This propeller drives a 3.6 m survey boat at up to 6 knots, direct from a motor that gives 5.8 N m at 1,800 rpm and peaks at 12 N m. It turns clockwise ahead, seen from astern, and must also run astern; plan for 180 N of thrust. Measure from the axis of a 4 × 32 mm cross pin in the 12 mm shaft; it is a coiled spring pin, and its free ends stand up to about 4.3 mm thick. The pod's end face, 62 mm across, is 5 mm ahead of it. The shaft has a shoulder 22 mm behind it, then an M8 thread 15 mm long for a lock nut and a 24 × 2 mm washer. The keel passes 115 mm below the shaft's axis. It works in sea water with weed about, and 12 a year are wanted.

Twelve twisted propellers a year do not pay for a mould, so it is printed in PA12 powder. The keel limits the radius to 115 mm; the blades end at 99 mm and clear it by 16 mm.

There are two blades of 180 mm pitch. At 1,800 rpm that advances 5.4 m/s without slip, against 3.1 m/s at 6 knots. At 32 mm radius the blade is 40 mm wide and 11.5 mm thick: 90 N at 70 mm radius bends it to about 90 × 38 / 420 = 8 MPa.

A slot across the hub's front goes over the pin. It is 4.6 mm wide, so that it passes pin ends of up to 4.3 mm even when it prints 0.3 mm narrow; a slot of 4.2 mm could print at 3.9 mm, 0.4 mm too tight. The hub's 12.2 mm bore can likewise print at 11.9 mm, too small for the 12 mm shaft: it must be drilled out to 12.2 mm after printing. At peak torque each end of the pin presses with 12 / (2 × 0.011) = 545 N, about 14 MPa on the nylon. The slot's floor also takes thrust ahead.

The nut clamps its washer on the shaft's steel shoulder, so that the plastic does not creep. The hub's rear seat lies 0.5 mm ahead of that shoulder, 21.5 mm behind the pin's axis. Were it level, the pin's extra 0.15 mm and the print's 0.3 mm could push it 0.45 mm behind, where the nut would squeeze the plastic. Pin and washer still hold the hub both ways, with less than 1 mm of play. A 28 mm recess covers nut and washer.

CAD program (CadQuery, mm):

```python
"""Propeller. z runs aft along the shaft's axis; the cross pin lies along y at z = 124."""

from math import atan2, cos, pi, sin, sqrt
import cadquery as cq

PROP_R = 100
PROP_PITCH = 180
PROP_BLADE_Z = 138
PROP_SEAT = 146  # the shaft's shoulder, which takes the washer
DRIVE_PIN_Z = 124
PROP_HUB = ([(30, 121), (28, 140), (18, 162)], [(6.6, 121), (6.1, 121.5), (6.1, PROP_SEAT - 0.5), (14, PROP_SEAT - 0.5), (14, 162)])  # the hub's seat stays ahead of the shoulder
PROP_BLADE = [(18, 32, 12.5), (32, 40, 11.5), (48, 45, 8.5), (64, 46, 6), (78, 41, 4.2), (90, 31, 3), (PROP_R - 1, 14, 2.2)]  # radius, chord, thickness


def turned(outer, inner):
    """A solid about z from its outer and inner outlines, both rising."""
    return cq.Workplane("XZ").polyline([*outer, *inner[::-1]]).close().revolve(360, (0, 0), (0, 1))


def foil(plane, chord, thick, edge=0.8):
    """A symmetric four-digit foil along the plane's x, with a blunt trailing edge."""
    spots = [(k / 12) ** 2 for k in range(13)]
    side = [(chord * u, 5 * thick * (0.2969 * sqrt(u) - 0.126 * u - 0.3516 * u ** 2 + 0.2843 * u ** 3 - 0.1036 * u ** 4) + edge * u) for u in spots]
    points = [(x - 0.45 * chord, -y) for x, y in side[:0:-1]] + [(x - 0.45 * chord, y) for x, y in side]
    return cq.Workplane(plane).spline(points, parameters=list(range(25))).close().val()


sections = []
for r, chord, thick in PROP_BLADE:
    pitch = atan2(PROP_PITCH, 2 * pi * r)
    plane = cq.Plane(origin=(r, 0, PROP_BLADE_Z), xDir=(0, cos(pitch), sin(pitch)), normal=(1, 0, 0))
    sections.append(foil(plane, chord, thick, 0.5))
blade = cq.Workplane(obj=cq.Solid.makeLoft(sections))

pin_slot = (
    cq.Workplane("XY", origin=(0, 0, DRIVE_PIN_Z + 2))
    .slot2D(36, 4.6, 90)  # passes the spring pin's ends of up to 4.3, even when printed 0.3 narrow
    .extrude(-8)
)

propeller = (
    turned(*PROP_HUB)
    .union(blade)
    .union(blade.rotate((0, 0, 0), (0, 0, 1), 180))
    .cut(pin_slot)
)

result = propeller
```
